- Houses the motor of a joint that runs full of pool water. The water must pass through and cool it.
- Datum: rear face, on the motor's axis.
- Stator to be bonded in: Ø40, z 11–19; its coils, Ø37, reach from z 7.4 to 22.6.
- Rear ceramic bearing: 8 × 16 × 4, at z 1–5. It may not be pressed in hard.
- Front cover: Ø40 spigot from z 24 to 27, Ø59 flange on top. Six M3 screws on a Ø53 circle, first at 30°, draw it and the gearbox down.
- Rear cap: Ø42 recess, 1.5 deep, Ø45 outside; three M3 screws on a Ø35 circle, first at 30°. In the middle of the recess a Ø29 room lies open to the case and floods too.
- The motor's lead is fixed to the coils in a resin lug, 6 wide, that points along x and reaches from z 19 up to z 26. It can't be threaded through a hole.
- Motor torque: 0.22 N m peak.
- Eight a year.

The air gap depends on stator and bearing sharing one axis. So this is a turned piece, with stator bore and bearing seat cut in one chucking. Aluminium leads the heat to the water and is anodised.

- The stator sits in a 40.05 mm bore on a shoulder at z 11. Below it the bore narrows to 39 mm, clear of the coils.
- The bearing's seat is 16.02 mm, a bonding fit, as a ceramic ring may crack if pressed. A 1 mm lip stops it.
- The body is 45 mm across. A 59 mm flange, 6 mm thick, gives the six long screws their thread.
- A notch 7 mm wide, open at the rim, lets the lead's lug go down with the stator.
- Six 4 mm holes round the rear coils and three in the floor let water through.
- A 42 mm spigot at the rear centres the cap.

CAD program (OpenSCAD, mm):

```openscad
// Motor case. Its rear face, the brief's datum, lies at z = 15 here: take 15 off each height.

$fn = 192;

M3 = 3;
EDGE = 0.3;  // lead-in and edge break
FIT = 0.04;  // play of spigots, off the shaft
SMALL_BEARING = [8, 16, 4];  // ISO 15, 618/8
RING_BOND = 0.02;  // a ceramic ring would crack if pressed on or into metal: it takes a retaining compound that lets it be drawn again
SMALL_SEAT = SMALL_BEARING[1] + RING_BOND;
SMALL_LIP = 14;
STATOR_D = 40;
STACK = 8;
BOND = 0.05;
STACK_Z = 26;
CASE_D = 45;
FLANGE_D = 59;
SPIGOT_D = 42;
COIL_ROOM = 39;
CASE_Z = 15;
CASE_STEP_Z = 17;
REAR_BEARING_Z = 16;
CASE_FLOOR_Z = 20;
CASE_FLANGE_Z = 36;
CASE_TOP = 42;
FLOODS = 6;
FLOOD_D = 4;
FLOOD_Z = 23;
FLOOR_FLOOD_R = 12;
BOLT_R = 26.5;
BOLT_ANGLE = 30;
NOTCH_W = 7;
NOTCH_Z = STACK_Z + STACK - 0.5;
CAP_SCREW_R = 17.5;
LEAD_ANGLE = 30;  // the rear cap is turned so far clockwise, seen from the front; its screws and the floor's holes turn with it
EPS = 0.1;  // overlap of cutters

function polar(radius, count, start = 0) =
    [for (k = [0 : count - 1]) let (a = start + 360 * k / count) [radius * cos(a), radius * sin(a)]];

BOLTS = polar(BOLT_R, 6, BOLT_ANGLE);
CASE_SCREWS = polar(CAP_SCREW_R, 3, 60 - LEAD_ANGLE);
FLOOR_FLOODS = polar(FLOOR_FLOOD_R, 3, -LEAD_ANGLE);

// Solid of revolution about z from the (diameter, z) corners of its half section.
module turned(steps) {
    rotate_extrude()
        polygon([for (p = steps) [p[0] / 2, p[1]]]);
}

// Holes through the material between the faces z0 and z1.
module holes(points, d, z0, z1) {
    for (p = points)
        translate([p[0], p[1], z0 - EPS])
            cylinder(d = d, h = z1 - z0 + 2 * EPS);
}

// The broken corner where a diameter starts at the face z.
function rising(d, z) = [[d - 2 * EDGE, z], [d, z + EDGE]];

// The broken corner where a diameter ends at the face z.
function ending(d, z, inside = false) =
    [[d, z - EDGE], [d + (inside ? 2 : -2) * EDGE, z]];

function straight(d, z0, z1) = [[d, z0], [d, z1]];

function reversed(points) = [for (i = [len(points) - 1 : -1 : 0]) points[i]];

SPIGOT = SPIGOT_D - FIT;
CASE_OUTSIDE = concat(
    rising(SPIGOT, CASE_Z),
    [[SPIGOT, CASE_STEP_Z]],
    rising(CASE_D, CASE_STEP_Z),
    [[CASE_D, CASE_FLANGE_Z]],
    rising(FLANGE_D, CASE_FLANGE_Z),
    ending(FLANGE_D, CASE_TOP)
);
CASE_INSIDE = concat(
    straight(SMALL_LIP, CASE_Z, REAR_BEARING_Z),
    [[SMALL_SEAT, REAR_BEARING_Z]],
    ending(SMALL_SEAT, CASE_FLOOR_Z, true),
    straight(COIL_ROOM, CASE_FLOOR_Z, STACK_Z),
    [[STATOR_D + BOND, STACK_Z]],
    ending(STATOR_D + BOND, CASE_TOP, true)
);

module case() {
    difference() {
        turned(concat(CASE_OUTSIDE, reversed(CASE_INSIDE)));
        holes(BOLTS, M3, CASE_FLANGE_Z, CASE_TOP);
        holes(CASE_SCREWS, M3, CASE_Z, CASE_FLOOR_Z);
        holes(FLOOR_FLOODS, FLOOD_D, CASE_Z, CASE_FLOOR_Z);
        // flood holes
        for (k = [0 : FLOODS - 1])
            rotate([0, 0, BOLT_ANGLE + 360 * k / FLOODS])
                translate([COIL_ROOM / 2, 0, FLOOD_Z])
                    rotate([0, 90, 0])
                        cylinder(d = FLOOD_D, h = CASE_D - COIL_ROOM + 1, center = true);
        translate([0, -NOTCH_W / 2, NOTCH_Z])
            cube([FLANGE_D, NOTCH_W, CASE_TOP - NOTCH_Z + EPS]);
    }
}

case();
```
